Closes the gearcase of a robot's swinging mop, and turns the whole unit by 44°. Datum: gearcase's motor face; z up, x from the swing axis to the output gear, mm.
- Case rim at z 16.1, round circles (x, radius): (0, 15), (21, 20.5), (42, 20.5), (53, 18.2), (58.8, 16).
- 2.2 screws: (−11.5, 0), (55, ±15.5).
- Gear pins, 2 diameter: x 21, up to z 19; x 42, up to z 17. Both need support. Their gears end at z 15.4 and 12.5.
- Output gear, x 58.8: top z 9.6; must not rise. Its free rim is at radius 9.6–11.5.
- Drive pinion: 12 teeth, module 0.8, shift +0.3, acetal, z 15.8–20.4, 28.8 from the swing axis; at 108° from x at home, 64° swung out. Torque on this part: up to 1 N m.
- Deck above: hole 6.2 on the swing axis, boss face z 18.4; elsewhere z 21.
- 50,000 a year.

The lid already turns with the case, so it carries the sector itself, and its pins and screws pass the 1 N m on to the case. That torque is 42 N at the teeth. Unfilled nylon is chosen because glass fibres would wear the acetal pinion.

The sector has the pitch of 60 teeth, module 0.8. Its eleven teeth are centred from 57° to 117°, which leaves at least 7° beyond each end of the swing. It stands 4.4 mm high, to z 20.5, half a millimetre under the deck. Behind the teeth it is hollowed to a rim, so that the thick part doesn't sink.

The plate is 2 mm. A hollow 6 mm stub on the swing axis turns in the deck's hole, and the boss, 0.3 above the plate, keeps the unit from lifting.

The pins locate the lid: the one at x 42 in a round hole, the other in a slot that forgives 0.25 either way. Small bosses reach down to within 0.15 of the gears. A finger ends 0.3 above the output gear's rim and holds it down.

CAD program (CadQuery, mm):

```python
"""Right mop lid."""

import math
import cadquery as cq

DRAFT = 0.6
WALL = 2
SCREW_CLEAR = 2.4  # 2.2 x 6.5 thread-forming screw
LEAD_IN = 0.4  # at the mouths of seats and bores, and on the ends of pins
DECK_Z = 76
MODULE = 0.6
FINAL_MODULE = 0.7
SECTOR_MODULE = 0.8
BACKLASH = 0.13
PINION, FINAL_PINION, WHEEL = 14, 12, 56
MOP_TRAIN = [(PINION, WHEEL)] * 2 + [(FINAL_PINION, 36)]
SECTOR_TEETH = 60
GEAR_Z = 2.3
GEAR_STEP = 4.5
GEAR_FACE = 2.4
FINAL_Z = (2.4, 9.6)
PINION_FACE = 6.2
FINAL_PINION_FACE = 7.8
MOP_GEAR_RING = (13.8, 19.2)
CASE_DEPTH = 16.1
CASE_R = 20.5
GEAR_PIN = 2
MOP_CASE_SCREWS = [(-11.5, 0), (55, -15.5), (55, 15.5)]
PIN_SLOT = 0.25
MOP_FACE_Z = 55
MOP_ANGLES = {-1: 230, 1: -26}
MOP_SWING = 44
MOP_PINION_ANGLE = 82


def polar(radius, angle, about=(0, 0)):
    return about[0] + radius * math.cos(math.radians(angle)), about[1] + radius * math.sin(math.radians(angle))


def at(z):
    return cq.Workplane("XY", origin=(0, 0, z))


def traced(plane, arcs):
    """A closed wire through three-point arcs, with straight lines between them."""
    wire = plane
    for start, middle, end in arcs:
        wire = wire.lineTo(*start).threePointArc(middle, end)
    return wire.close()


def flanks(teeth, module, middle):
    """One involute tooth of a wheel about the angle middle."""
    shift, pitch, pressure = -0.3, module * teeth / 2, math.radians(20)
    base, root, tip = pitch * math.cos(pressure), pitch + module * (shift - 1.25), pitch + module * (shift + 1)

    def involute(angle):
        return math.tan(angle) - angle

    def half(r):
        thickness = module * (math.pi / 2 + 2 * shift * math.tan(pressure) - BACKLASH)
        return math.degrees(thickness / (2 * pitch) + involute(pressure) - involute(math.acos(min(base / r, 1))))

    radii = [root, max((root + tip) / 2, pitch), tip]
    return [[polar(r, middle - half(r)) for r in radii], [polar(r, middle + half(r)) for r in radii[::-1]]]


def sector(plane, mesh, first, last):
    """Teeth from first to last degrees past a gap at the angle mesh."""
    pitch = 360 / SECTOR_TEETH
    teeth = range(math.floor(first / pitch), math.ceil(last / pitch))
    return traced(plane.moveTo(0, 0), [arc for k in teeth for arc in flanks(SECTOR_TEETH, SECTOR_MODULE, mesh + (k + 0.5) * pitch)])


def case_outline(plane, circles):
    """Round circles (x, r) on the x axis, of which the first and last are the ends."""
    loop = circles + circles[-2:0:-1]
    normals = [
        math.degrees(math.atan2(0, b[0] - a[0]) - math.acos((a[1] - b[1]) / abs(b[0] - a[0])))
        for a, b in zip(loop, loop[1:] + loop[:1])
    ]
    arcs = [
        [polar(r, normals[k - 1] + part * ((normals[k] - normals[k - 1]) % 360), (x, 0)) for part in (0, 0.5, 1)]
        for k, (x, r) in enumerate(loop)
    ]
    start, middle, end = arcs[0]
    return traced(plane.moveTo(*start).threePointArc(middle, end), arcs[1:])


def axes(train, modules=(MODULE, MODULE, FINAL_MODULE)):
    """Where the shafts of a train lie along its gearcase."""
    return [sum(module * (a + b) / 2 for (a, b), module in zip(train[:k], modules)) for k in range(len(train) + 1)]


MOP_AXES = axes(MOP_TRAIN)
MOP_CASE = [(0, 15), (MOP_AXES[1], CASE_R), (MOP_AXES[2], CASE_R), (53, 18.2), (MOP_AXES[3], 16)]
GEAR_SEATS = [(MOP_AXES[1], GEAR_Z + GEAR_STEP), (MOP_AXES[2], GEAR_Z)]
GEAR_TOPS = [(x, z + face + GEAR_FACE) for (x, z), face in zip(GEAR_SEATS, (PINION_FACE, FINAL_PINION_FACE))]
LID_TOP = CASE_DEPTH + WALL

lid = sector(at(CASE_DEPTH), MOP_PINION_ANGLE - MOP_ANGLES[1], -MOP_SWING - 9, 9).extrude(4.4)
lid = lid.cut(at(LID_TOP).circle(41 / 2).extrude(4.4 - WALL))  # the teeth stand on a rim
lid = lid.union(case_outline(at(CASE_DEPTH), MOP_CASE).extrude(WALL))

for x, low in GEAR_TOPS:
    lid = lid.union(at(CASE_DEPTH).center(x, 0).circle((2 * WALL + 1.4) / 2).extrude(low + 0.15 - CASE_DEPTH, taper=DRAFT))


def pin_hole(z, x, d):
    plane = at(z).center(x, 0)
    return plane.circle(d / 2) if x == GEAR_TOPS[-1][0] else plane.slot2D(2 * PIN_SLOT + d, d)


for x, low in GEAR_TOPS:  # the pins find the lid and locate it: the last in a round hole, the one before it in a slot
    lid = lid.cut(pin_hole(0, x, GEAR_PIN + 0.05).extrude(LID_TOP))
    lid = lid.cut(pin_hole(low + 0.15, x, GEAR_PIN + 0.05 + 2 * LEAD_IN).extrude(LEAD_IN + 0.05, taper=45))

lid = lid.cut(at(CASE_DEPTH).pushPoints(MOP_CASE_SCREWS).circle(SCREW_CLEAR / 2).extrude(WALL))

# holds the output gear down by its rim
lid = lid.union(
    at(CASE_DEPTH)
    .center(MOP_AXES[3] + MOP_GEAR_RING[1] / 2 + 0.8, 0)
    .rect(1.6, 4)
    .extrude(FINAL_Z[1] + 0.3 - CASE_DEPTH, taper=DRAFT)
)

# upper pivot
pivot_height = DECK_Z + 1.5 - MOP_FACE_Z - LID_TOP
lid = lid.union(at(LID_TOP).circle(3).extrude(pivot_height, taper=DRAFT))
lid = lid.cut(at(LID_TOP).circle(1.5).extrude(pivot_height, taper=-DRAFT))

result = lid
```
